A robot's control box, 460 mm wide and 299 mm high, needs its front door. Datum is the box's front frame; positions are sideways from the middle, seen from the front, and up from the bottom.

- Hinges on the right: their pins lie 3 mm in front of the frame. Each leaf on the door has two M3 screws, 16 mm in front of the frame, at heights 48 and 72, and 227 and 251 mm. The door swings 180°.
- Lock at 192 mm left, height 150: a 19 mm cam lock with 16 mm flats. Its tongue grips best with the door's outer face 25 mm in front of the frame.
- Seal: a hollow strip, 10 mm wide and 26 mm high, glued inside the door, to be squeezed by about a tenth.
- Two M5 studs at ±60, height 220, carry a 2 kg hand control.
- An M4 earth stud at 180 mm right, height 120.

1,000 a year, indoors.

The hinge screws enter from the side, so the door must be a shallow tray, not a flat sheet. I cut it from 1.5 mm DC01 and fold all four edges back by 19 mm. The folds also stiffen the large face against the seal's push and the hand control's weight.

With the face 25 mm out, the folds end 6 mm before the frame, and the hinge pins run in the middle of that gap. The hinge holes lie 10 mm from the fold's edge. They are 4.2 mm wide for pressed-in M3 nuts, since the thin sheet holds no thread.

From the door's inner face to the frame is 23.5 mm, which squeezes the 26 mm seal by a tenth.

The lock's hole is a double D, 19.4 × 16.4 mm, so the lock can't turn. Two 5.5 mm holes and one of 4 mm take the studs. Each fold stops at the corner's bend, so neighbouring folds don't collide.

The part in build123d (millimetres):

```python
"""Door, drawn in its place on the box: x runs forward from the box's back, so the front frame lies at x = 198; y runs to the right, seen from the front, and z up from the bottom."""

from build123d import *

CLEAR = {3: 3.4, 4: 4.5, 5: 5.5, 6: 6.6, 8: 8.5}
CLINCH_HOLE = 4.2  # for an M3 self-clinching nut
BOX_DEPTH = 198
BOX_WIDTH = 460
BOX_HEIGHT = 299
BOX_SHEET = 1.5
BOX_BEND = 1.5
DOOR_GAP, DOOR_DEPTH = 6, 19
DOOR_STUDS = ((-60, 220), (60, 220))
HINGE_Z, HINGE_SCREWS = (60, 239), (26, 24)
LOCK_AT, LOCK_D, LOCK_FLATS, LOCK_PLAY = (-192, 150), 19, 16, 0.4
UP = (Align.CENTER, Align.CENTER, Align.MIN)
CUT = Mode.SUBTRACT


def drum(r, z0, z1, mode=Mode.ADD):
    with Locations((0, 0, z0)):
        Cylinder(r, z1 - z0, align=UP, mode=mode)


def fold(place, length, height, thick, radius):
    """A flange bent up at a sheet's edge: place lies on the underside where the bend starts, with x outward and z up."""
    with BuildSketch(Plane(place * Rot(90, 0, 0))) as section:
        Circle(radius + thick, align=(Align.CENTER, Align.MIN))
        with Locations((0, radius + thick)):
            Circle(radius, mode=CUT)
        Rectangle(radius + thick, radius + thick, align=Align.MIN, mode=Mode.INTERSECT)
        with Locations((radius, radius + thick)):
            Rectangle(thick, height - radius - thick, align=Align.MIN)
    extrude(section.sketch, amount=length / 2, both=True)


BOX_TURN = BOX_SHEET + BOX_BEND  # outer radius of its bends
DOOR_X = BOX_DEPTH + DOOR_GAP + DOOR_DEPTH
HINGE_AXIS = (BOX_DEPTH + DOOR_GAP / 2, BOX_WIDTH / 2 + 2)
ON_BACK = Plane(origin=(0, 0, 0), x_dir=(0, 1, 0), z_dir=(1, 0, 0))
ON_DOOR = ON_BACK.offset(DOOR_X)
DOOR_EARTH_AT = (180, 120)


def hinge_screws(side):
    return [(HINGE_AXIS[0] + side * HINGE_SCREWS[0] / 2, z + way * HINGE_SCREWS[1] / 2) for z in HINGE_Z for way in (-1, 1)]


DOOR_HOLES = [*[(at, CLEAR[5]) for at in DOOR_STUDS], (DOOR_EARTH_AT, 4)]
DOOR_FLAT = (BOX_WIDTH - 2 * BOX_TURN, BOX_HEIGHT - 2 * BOX_TURN)


def lock_outline(play=0):
    """The usual double D of a 19 mm cam lock."""
    with BuildSketch() as outline:
        Circle((LOCK_D + play) / 2)
        Rectangle(LOCK_FLATS + play, 2 * LOCK_D, mode=Mode.INTERSECT)
    return outline.sketch


outside = Plane((DOOR_X, 0, BOX_HEIGHT / 2), x_dir=(0, -1, 0), z_dir=(-1, 0, 0))
with BuildPart() as door:
    with Locations(outside.location):
        Box(*DOOR_FLAT, BOX_SHEET, align=UP)
    for k in range(4):
        fold(outside * Rot(0, 0, 90 * k) * Pos(DOOR_FLAT[k % 2] / 2, 0), DOOR_FLAT[1 - k % 2], DOOR_DEPTH, BOX_SHEET, BOX_BEND)
    for at, d in DOOR_HOLES:
        with Locations(ON_DOOR * Pos(at)):
            drum(d / 2, -BOX_SHEET, 0, CUT)
    extrude(ON_DOOR * Pos(LOCK_AT) * lock_outline(LOCK_PLAY), amount=-BOX_SHEET, mode=CUT)
    with Locations(*[Pos(x, BOX_WIDTH / 2, z) * Rot(90, 0, 0) for x, z in hinge_screws(1)]):
        drum(CLINCH_HOLE / 2, 0, BOX_SHEET, CUT)

result = door.part
```
